Two live charging contacts, 48 V and 25 A, pass through the 3 mm steel floor of a warehouse robot, and this part must hold them and keep them apart from the steel. From the point midway between them, the contacts stand 28 mm to each side in 32 mm holes; each has a 26 mm head in the hole, a knurled 10 mm neck that rises 7 mm above the head, and an M8 thread with a nut above that. M5 studs rise from the floor 60 mm to each side; a battery begins 47 mm ahead and a bracket 18 mm behind. Dock shoes push each contact up with 40 N. It stays indoors, and 400 are needed a year.

One insulating bar across both holes does it. Acetal insulates, is tough and creeps little under a nut, and as a flat part it is routed from sheet and drilled, without a mould. A laser would melt and taper holes 8 mm deep by about the 0.1 mm that the contacts' knurls need to bite.

The bar is 8 mm thick, 1 mm more than the knurled necks are long, so each nut clamps the bar against the contact's head and never lands on the neck. The neck's holes are 9.9 mm: the 10 mm knurl bites, and the contact can't turn while its nut is tightened.

At 140 x 34 mm the bar covers the floor's 32 mm holes with a little to spare and stays 1 mm short of the bracket behind it. Two 5.5 mm holes take the studs. When the shoes push up, each contact bends the bar with 40 x 32 = 1280 N mm. At its weakest section, (34 - 9.9) x 8² / 6 = 257 mm³, that is 5 MPa.

The part in build123d (millimetres):

```python
"""Charge block."""

from build123d import *

SIDES = (-1, 1)  # right, left
CLEAR = {3: 3.4, 4: 4.5, 5: 5.5, 6: 6.6, 8: 9, 10: 11}  # ISO 273 medium
CHARGE = (140, 34, 8)
CHARGE_BOLTS = 120
POLE_X = 28
POLE_SEAT = 9.9
LOW = (Align.CENTER, Align.CENTER, Align.MIN)


def grid(dx, dy, at=(0, 0)):
    return [(at[0] + i * dx / 2, at[1] + j * dy / 2) for i in SIDES for j in (SIDES if dy else (0,))]


def bores(spots, d, z0, z1, plane=Plane.XY):
    """Cuts plain holes between two levels of a plane."""
    with Locations(*[plane * Pos(x, y, min(z0, z1)) for x, y in spots]):
        Cylinder(d / 2, abs(z1 - z0), align=LOW, mode=Mode.SUBTRACT)


with BuildPart() as p:
    with BuildSketch():
        RectangleRounded(*CHARGE[:2], 6)
    extrude(amount=CHARGE[2])
    bores(grid(2 * POLE_X, 0), POLE_SEAT, 0, CHARGE[2])
    bores(grid(CHARGE_BOLTS, 0), CLEAR[5], 0, CHARGE[2])

result = p.part
```
